A drone carries a 2.57 kg battery between the two legs on its left side, and this part holds it there. The battery is 66 mm deep, 100 mm wide and 248 mm tall, with 2 mm foam behind and below, and is tied by a 25 mm strap. The legs are 28 mm tubes with axes 216 mm apart, leaning 20°. Measured up the legs from the skid's axis, M4 bolts cross each at 104 and 336 mm; the mounting plane lies 16 mm inboard of the legs' axes. The front leg also carries a radar bracket from 200 to 310 mm, with its cable beside it, which must stay free. Four push-in bumpers with 4 mm holes steady the battery's back. Crews change batteries by hand, outdoors and wet. One hundred are needed a year.

A battery shelf with a back is a sheet part: aluminium 5052-H32, 1.2 mm thick, laser-cut and bent. This alloy takes a bend radius of one thickness.

The back is 240 mm wide to reach both legs, and 266 mm high. At the front it is cut in to 50 mm from the middle, between 172 and 322 mm up, which clears the radar bracket and its cable. A 150 by 8 mm slot stands near the rear leg.

The shelf, 130 mm wide, is bent out at 104 mm. The battery's 25 N acts 35 mm from the back, on a section of 31 mm³: 28 MPa at rest, before the strap helps, against a yield of about 190.

A 13 mm lip stiffens the shelf's outer edge. Two bent tabs, 104 mm apart, stop the battery sliding fore and aft, and their corners are rounded for hands. The strap passes through a 28 mm slot just outside the battery, so it pulls the battery against the back.

CAD program (FreeCAD, mm):

```python
"""Left tray."""

import math

import FreeCAD as App
import Part
from FreeCAD import Vector

CLEAR = {2.5: 2.9, 3: 3.4, 4: 4.5, 8: 9}  # clearance holes
SHEET = 1.2
BEND_R = 1.2
LEG_Y = 108
LEG_D = 28
SADDLE = 2
RACK_X = -LEG_D / 2 - SADDLE
RACK_W, TRAY_Z, TRAY_BOLTS, WAIST_Y, WAIST_Z, TRAY_SLOT = 240, (88, 354), (104, 336), -50, (172, 322), (85, 225, 150, 8)
SHELF_Z, SHELF_W, SHELF_X, SHELF_LIP, RELIEF, SHELF_SLOT = 104, 130, 76, 13, 2, (6, 120)
BUMPER_GRID, BUMPER_Z, BUMPER_HOLE = (76, 90), 245, 4
BATTERY = (66, 100, 248)
STRAP_W = 25
PAD_T = 2
TAB_X = (8, 40)
TAB_R = 4
PACK_X = RACK_X + PAD_T
TAB_Y = BATTERY[1] / 2 + PAD_T

XY = App.Rotation()
XZ = App.Rotation(Vector(1, 0, 0), 90)
YZ = App.Rotation(Vector(1, 1, 1), 120)


def grid(w, l, x=0, y=0):
    return [(x + i * w / 2, y + j * l / 2) for i in (-1, 1) for j in (-1, 1)]


BUMPERS = grid(*BUMPER_GRID, y=BUMPER_Z)


def outline(points, origin, rotation, radius=0):
    """A closed face through (u, v) or (u, v, corner radius)."""
    corners = [Vector(p[0], p[1], 0) for p in points]
    ends, arcs = [], []
    for i, p in enumerate(points):
        r = p[2] if len(p) > 2 else radius
        corner = corners[i]
        if not r:
            ends.append((corner, corner))
            arcs.append(None)
            continue
        back = (corners[i - 1] - corner).normalize()
        ahead = (corners[(i + 1) % len(corners)] - corner).normalize()
        half = back.getAngle(ahead) / 2
        start = corner + back * (r / math.tan(half))
        end = corner + ahead * (r / math.tan(half))
        middle = corner + (back + ahead).normalize() * (r / math.sin(half) - r)
        ends.append((start, end))
        arcs.append(Part.Arc(start, middle, end).toShape())
    edges = []
    for i, arc in enumerate(arcs):
        if arc:
            edges.append(arc)
        edges.append(Part.LineSegment(ends[i][1], ends[(i + 1) % len(ends)][0]).toShape())
    face = Part.Face(Part.Wire(edges))
    face.Placement = App.Placement(origin, rotation)
    return face


def block(x, y, z):
    return Part.makeBox(abs(x[1] - x[0]), abs(y[1] - y[0]), abs(z[1] - z[0]), Vector(min(x), min(y), min(z)))


def angle_section(x, y, x_end, y_end, origin, rotation, t=SHEET):
    """Sheet bent square at a radius of one thickness: the inside corner at (x, y), the legs' ends at x_end and y_end."""
    i, j = (t if x_end < x else -t), (t if y_end < y else -t)
    return outline([(x, y, t), (x_end, y), (x_end, y + j), (x + i, y + j, 2 * t), (x + i, y_end), (x, y_end)], origin, rotation)


def upright_slot(x, y, z, length, width):
    r = width / 2
    h = length / 2 - r
    return Part.Face(Part.Wire([
        Part.LineSegment(Vector(x, y + r, z - h), Vector(x, y + r, z + h)).toShape(),
        Part.Arc(Vector(x, y + r, z + h), Vector(x, y, z + h + r), Vector(x, y - r, z + h)).toShape(),
        Part.LineSegment(Vector(x, y - r, z + h), Vector(x, y - r, z - h)).toShape(),
        Part.Arc(Vector(x, y - r, z - h), Vector(x, y, z - h - r), Vector(x, y + r, z - h)).toShape(),
    ]))


def tray_back():
    """(y, z, corner radius) of the right tray's back, from one side of the shelf round to the other."""
    w, notch, (slot, root) = RACK_W / 2, SHELF_W / 2, SHELF_SLOT
    rear = [(notch, SHELF_Z + BEND_R), (notch, root, 2.5), (notch + slot, root, 2.5), (notch + slot, TRAY_Z[0], 4), (w, TRAY_Z[0], 8)]
    waist = [(-w, WAIST_Z[1], 4), (WAIST_Y, WAIST_Z[1], 12), (WAIST_Y, WAIST_Z[0], 20), (-w, TRAY_BOLTS[0] + 20, 8)]
    return rear + [(w, TRAY_Z[1], 4), (-w, TRAY_Z[1], 4)] + waist + [(-p[0], *p[1:]) for p in reversed(rear)]


def make_right_tray():
    x, outer, pack, top = RACK_X, BEND_R + SHEET, PACK_X + BATTERY[0], SHELF_Z + SHELF_LIP
    shelf = [(x, SHELF_Z + 2 * BEND_R), (x - SHEET, SHELF_Z + 2 * BEND_R), (x - SHEET, SHELF_Z - SHEET, outer), (SHELF_X, SHELF_Z - SHEET, outer), (SHELF_X, top),
             (SHELF_X - SHEET, top), (SHELF_X - SHEET, SHELF_Z, BEND_R), (x, SHELF_Z, BEND_R)]
    through = Vector(-SHEET, 0, 0)

    part = outline(tray_back(), Vector(x, 0, 0), YZ).extrude(through)
    holes = [upright_slot(x, *TRAY_SLOT).extrude(through)]
    for side in (-1, 1):
        for z in TRAY_BOLTS:
            holes.append(Part.makeCylinder(CLEAR[4] / 2, SHEET, Vector(x, side * LEG_Y, z), through))
    for y, z in BUMPERS:
        holes.append(Part.makeCylinder(BUMPER_HOLE / 2, SHEET, Vector(x, y, z), through))
    part = part.cut(holes)

    part = part.fuse(outline(shelf, Vector(0, SHELF_W / 2, 0), XZ).extrude(Vector(0, -SHELF_W, 0))).removeSplitter()

    u, v = 2, (STRAP_W + 3) / 2
    strap = outline([(-u, -v), (u, -v), (u, v), (-u, v)], Vector(pack + 2, 0, SHELF_Z), XY, radius=1)
    part = part.cut(strap.extrude(Vector(0, 0, -SHEET)))

    for side in (-1, 1):
        root = side * (TAB_Y - BEND_R - 1)
        part = part.cut(block((TAB_X[0] - RELIEF, TAB_X[1] + RELIEF), (root, side * SHELF_W), (SHELF_Z - SHEET, SHELF_Z)))
        tab = angle_section(side * TAB_Y, SHELF_Z, root, top, Vector(TAB_X[0], 0, 0), YZ)
        part = part.fuse(tab.extrude(Vector(TAB_X[1] - TAB_X[0], 0, 0))).removeSplitter()

    corners = [e for e in part.Edges if abs(e.CenterOfMass.z - top) < 0.01 and abs(e.Length - SHEET) < 0.01]
    return part.makeFillet(TAB_R, corners)


result = make_right_tray().mirror(Vector(0, 0, 0), Vector(0, 1, 0))
Part.show(result)
```
